We need the rear end of an air spindle: supply in on the axis, exhaust out around it. The datum is the housing's rear face; sizes run rearward unless stated.

- Housing: 41 mm outside, M38 x 0.75, free for 10 mm inward. A 31 mm bell inside it, narrowing to 24 mm where it ends at 3.5 mm, must be cleared.
- Air guide: 17.8 mm spigot from 3.5 to 9.2 mm, with an O-ring that seals in an 18 mm bore.
- Hose fitting: G1/4, 13 mm deep, flat seat 22 mm; tightened with about 20 N m, none of which may reach the guide.
- Filter disc 11.5 x 1 mm, changed through the port.
- Felt ring, 35 outside, 21 bore, 5 thick, held without fasteners.

Supply is 6 bar; exhaust is up to 900 l/min of oily air. Stay within 41 mm diameter, end within 30 mm of the housing, and keep it light. Yearly number: 1,000.

The hose torque decides the seating: a 41 mm shoulder bears on the housing, and the air guide's spigot only slides in its 18 mm socket. The cap is turned from aluminium 6061-T6 for low mass, drilled and anodised black.

The socket sits in a 22 mm boss with a 2 mm wall; 6 bar stresses it to 0.6 x 9 / 2 = 2.7 MPa. Behind it a ledge round a 10 mm throat carries the filter, and the air presses the disc onto it. Its 11.4 mm recess grips the disc, and the 11.7 mm port core lets it pass.

The felt's bed runs from 22 to 34 mm in diameter, so the ring is squeezed 0.5 mm at each edge and stays put. Twelve 5.5 mm holes at 14 mm radius give 285 mm², or 53 m/s at 900 l/min. They start at 22.5 mm diameter, clear of the fitting's seat, and also take a pin spanner. The cap ends 26 mm behind the housing.

The model, in CadQuery:

```python
"""Rear cap."""

import cadquery as cq

PLAY = 0.1
FILTER_D, FILTER_T = 11.5, 1  # passes through the air port
BODY_D = 41
CAP_M = 38
CAP_SPIGOT = 9
NOSE_RELIEF = (36.8, 0, 2)
REAR_CAP_L = 26
AIR_PORT, PORT_CORE = (13.16, 1.337, REAR_CAP_L - 13, REAR_CAP_L), 11.7  # ISO 228 G1/4
CAP_BORE, BOSS_D, BOSS_Z, GUIDE_SOCKET, SOCKET_FLOOR = 34, 22, 4, 18, 9.5
THROAT_D, FILTER_Z = 10, SOCKET_FLOOR + 1  # the air presses the filter on this ledge
MUFFLER_Z = 5.5
MUFFLER_T = 5
OUTLETS, OUTLET_D, OUTLET_R = 12, 5.5, 14
REAR_CAP_RELIEF = (NOSE_RELIEF[0], -2, 0)
REAR_CAP_OUT = [(CAP_M, -CAP_SPIGOT, 0.6), (CAP_M, 0), (BODY_D, 0, 0.2), (BODY_D, REAR_CAP_L, 0.5)]
REAR_CAP_IN = [(CAP_BORE, -CAP_SPIGOT), (CAP_BORE, BOSS_Z), (GUIDE_SOCKET + 0.8, BOSS_Z), (GUIDE_SOCKET, BOSS_Z + 0.8),
               (GUIDE_SOCKET, SOCKET_FLOOR), (THROAT_D, SOCKET_FLOOR), (THROAT_D, FILTER_Z), (FILTER_D - PLAY, FILTER_Z),
               (FILTER_D - PLAY, FILTER_Z + FILTER_T), (PORT_CORE, FILTER_Z + FILTER_T + 0.3), (PORT_CORE, AIR_PORT[2]),
               (AIR_PORT[0], AIR_PORT[2]), (AIR_PORT[0], REAR_CAP_L, 0.2)]


def chamfered(outline):
    """The (radius, z) corners of an outline, with its chamfers cut."""
    corners, points = [cq.Vector(d / 2, z) for d, z, *_ in outline], []
    for i, (corner, (_, _, *size)) in enumerate(zip(corners, outline)):
        sides = corners[i - 1], corners[(i + 1) % len(corners)]
        points += [corner + (side - corner).normalized() * size[0] for side in sides] if size else [corner]
    return [(p.x, p.y) for p in points]


def section(outside, inside):
    """Half section of a turned piece, ready to revolve."""
    return cq.Workplane("XZ").polyline(chamfered(outside + inside[::-1])).close()


def groove(root, start, end, open_to=BODY_D + 1):
    return section([(root, start), (root, end)], [(open_to, start), (open_to, end)]).revolve(360, (0, 0, 0), (0, 1, 0))


cap = (
    section(REAR_CAP_OUT, REAR_CAP_IN)
    .revolve(360, (0, 0, 0), (0, 1, 0))
    .cut(groove(*REAR_CAP_RELIEF))
    .cut(groove(BOSS_D, BOSS_Z, MUFFLER_Z + MUFFLER_T, open_to=CAP_BORE))  # the muffler's bed
    .copyWorkplane(cq.Workplane("XY", origin=(0, 0, REAR_CAP_L)))
    .polarArray(OUTLET_R, 0, 360, OUTLETS)
    .hole(OUTLET_D)  # exhaust; a pin spanner fits here too
)

result = cap
```
